Grille for an air slot in the top of a helicopter's plastic canopy.

- The slot is 260 mm long and 22 mm wide, with 5 mm corners, in skin 1.6 mm thick. It runs fore and aft, with its middle 60 mm left of the canopy's centre line. There is free room below it.
- The skin is curved. Along the slot's middle it rises from the front end by about 19 mm at 105 mm, 28 mm at 205 mm and 29 mm at the rear end. Across, it falls outboard by about 8 degrees.
- At least 9 cm² must stay open, and nothing thicker than 8 mm may fall in, as controls move below.
- The outside must stay smooth: no screws and nothing proud of the skin.
- 30 a year.

Nothing may stand proud, so the grille goes under the skin and is bonded there. It reaches 6 mm past the slot all round as a gluing edge, which makes it 272 × 34 mm.

That edge only holds if it follows the skin's double curve. I give both faces the canopy's own shape, set below the skin by a glue line of 0.12 mm. A flat moulding or a folded strip wouldn't lie against it. Sintering in PA12 makes the curve without a tool, which suits 30 a year, and the black nylon needs no paint.

The openings are twelve slots across the length, each 6 × 14 mm, at a pitch of 20 mm. Together they leave 10 cm² open, and 6 mm is narrow enough to stop what mustn't fall in. The bars between are 14 mm wide and 3.5 mm thick, stiff enough to be handled.

The model, in CadQuery:

```python
"""Left vent, where it stands in the helicopter: x runs aft, y to the right from the centre line, and z up. The slot's front end is at x = -305, and its middle at y = -60."""

import math
import cadquery as cq

BOND = 0.12
SKIN = 1.6
CREASE = 9
STATION = 36
LINING = SKIN + BOND  # depth of what is bonded under the skin
SEAM = ((-960, 40, 442), (-800, 110, 441), (-640, 158, 439), (-480, 186, 435), (-310, 197, 428), (-255, 200, 440), (-200, 202, 486), (-130, 203, 550), (-50, 203, 603), (40, 201, 635), (140, 190, 643),
        (300, 160, 645), (490, 123, 650), (650, 96, 650), (830, 74, 649), (1100, 55, 644), (1300, 44, 636), (1420, 36, 627), (1660, 18, 625))
UPPER = ((-960, 478, 18, 476, 0, 36, 458), (-870, 521, 38, 517, 4, 76, 462), (-800, 580, 54, 570, 10, 105, 465), (-640, 682, 74, 666, 26, 153, 470), (-480, 752, 86, 734, 36, 181, 477), (-400, 780, 90, 761, 36, 188, 495),
         (-300, 808, 93, 788, 28, 191, 550), (-200, 825, 95, 806, 19, 194, 628), (-100, 833, 95, 815, 11, 195, 710), (-15, 834, 92, 817, 4, 194, 768), (70, 831, 88, 814, 3, 190, 781), (170, 823, 80, 807, 2, 177, 760),
         (270, 811, 72, 796, 2, 158, 737), (400, 789, 62, 776, 2, 130, 724), (500, 769, 55, 758, 2, 111, 720), (650, 745, 42, 737, 2, 86, 716), (830, 729, 32, 723, 2, 65, 707), (1100, 712, 23, 708, 2, 47, 694),
         (1350, 698, 16, 695, 1, 34, 683), (1660, 668, 6, 667, 1, 14, 659))
VENT_X, VENT_Y, VENT_W, VENT_T = (-305, -45), 60, 22, 3.5
Z = cq.Vector(0, 0, 1)


def along(rows, x):
    """The row at x, on curves that pass through the given rows and never overshoot them."""
    k = min(max(sum(r[0] <= x for r in rows) - 1, 0), len(rows) - 2)
    rate = lambda i, c: (rows[i + 1][c] - rows[i][c]) / (rows[i + 1][0] - rows[i][0])

    def slope(i, c):
        p, q = rate(max(i - 1, 0), c), rate(min(i, len(rows) - 2), c)
        return 2 * p * q / (p + q) if p * q > 0 else 0

    h = rows[k + 1][0] - rows[k][0]
    t = (x - rows[k][0]) / h
    return [(1 + 2 * t) * (1 - t) ** 2 * rows[k][c] + t * (1 - t) ** 2 * h * slope(k, c) + t * t * (3 - 2 * t) * rows[k + 1][c] + t * t * (t - 1) * h * slope(k + 1, c) for c in range(1, len(rows[0]))]


def corners(x):
    """Crown, edge of the spine, cheek, shoulder and seam of the right half at x."""
    crown, ya, za, bulge, yc, zc = along(UPPER, x)
    a, c = cq.Vector(x, ya, za), cq.Vector(x, yc, zc)
    return [cq.Vector(x, 0, crown), a, (a + c) * 0.5 + cq.Vector(0, za - zc, yc - ya).normalized() * bulge, c, cq.Vector(x, *along(SEAM, x))]


def curves(x, depth, skirt):
    """Control points of the section's curves from seam to seam, depth under the skin; the flanks run on by skirt."""
    points, ahead = corners(x), corners(x + 1)
    outs = [cq.Vector(0, p.z - q.z, q.y - p.y).normalized() for p, q in zip(points, points[1:])]
    mitres = [((m + n).normalized(), m) for m, n in zip([Z, *outs], [Z, *outs[1:], outs[-1]])]
    t, a, b, c, d = [p - out * (depth * math.hypot(1, (q - p).dot(out)) / out.dot(m)) for p, q, (out, m) in zip(points, ahead, mitres)]
    near = lambda p, q, i, j: p + (q - p) * (CREASE / (CREASE / 0.45 + (points[j] - points[i]).Length))
    a0, a1, c0, c1 = near(a, t, 1, 0), near(a, b, 1, 2), near(c, b, 3, 2), near(c, d, 3, 4)
    half = [(a0, a, a1), (a1, b, c0), (c0, c, c1), (c1, d + (d - c) * ((points[4].z - skirt - d.z) / (d.z - c.z)))]
    flip = lambda p: cq.Vector(p.x, -p.y, p.z)
    return [[flip(p) for p in run[::-1]] for run in half[::-1]] + [[flip(a0), t, a0]] + [list(run) for run in half]


def section(x, depth, skirt):
    runs = curves(x, depth, skirt)
    runs.append([runs[-1][-1], runs[0][0]])
    return cq.Wire.assembleEdges([cq.Edge.makeBezier(run) for run in runs])


def stations(x0, x1):
    return [k * STATION for k in range(math.floor(x0 / STATION) - 2, math.ceil(x1 / STATION) + 3)]


def hull(x0, x1, depth=0.0):
    """The body over the seam, a little longer than x0 to x1, depth under the skin."""
    return cq.Workplane(obj=cq.Solid.makeLoft([section(x, depth, 8 + depth / 2) for x in stations(x0, x1)]))


def vent_plan(grow=0.0):
    return (
        cq.Workplane("XY")
        .center(sum(VENT_X) / 2, VENT_Y)
        .rect(VENT_X[1] - VENT_X[0] + 2 * grow, VENT_W + 2 * grow)
        .extrude(900)
        .edges("|Z")
        .fillet(5 + grow)
    )


def make_right_vent():
    slots = (
        cq.Workplane("XY")
        .center(sum(VENT_X) / 2, VENT_Y)
        .rarray(20, 1, 12, 1)
        .rect(6, VENT_W - 8)
        .extrude(900)
    )
    return (
        hull(*VENT_X, LINING)
        .intersect(vent_plan(6))
        .cut(hull(*VENT_X, LINING + VENT_T))
        .cut(slots)
    )


result = make_right_vent().mirror("XZ")
```
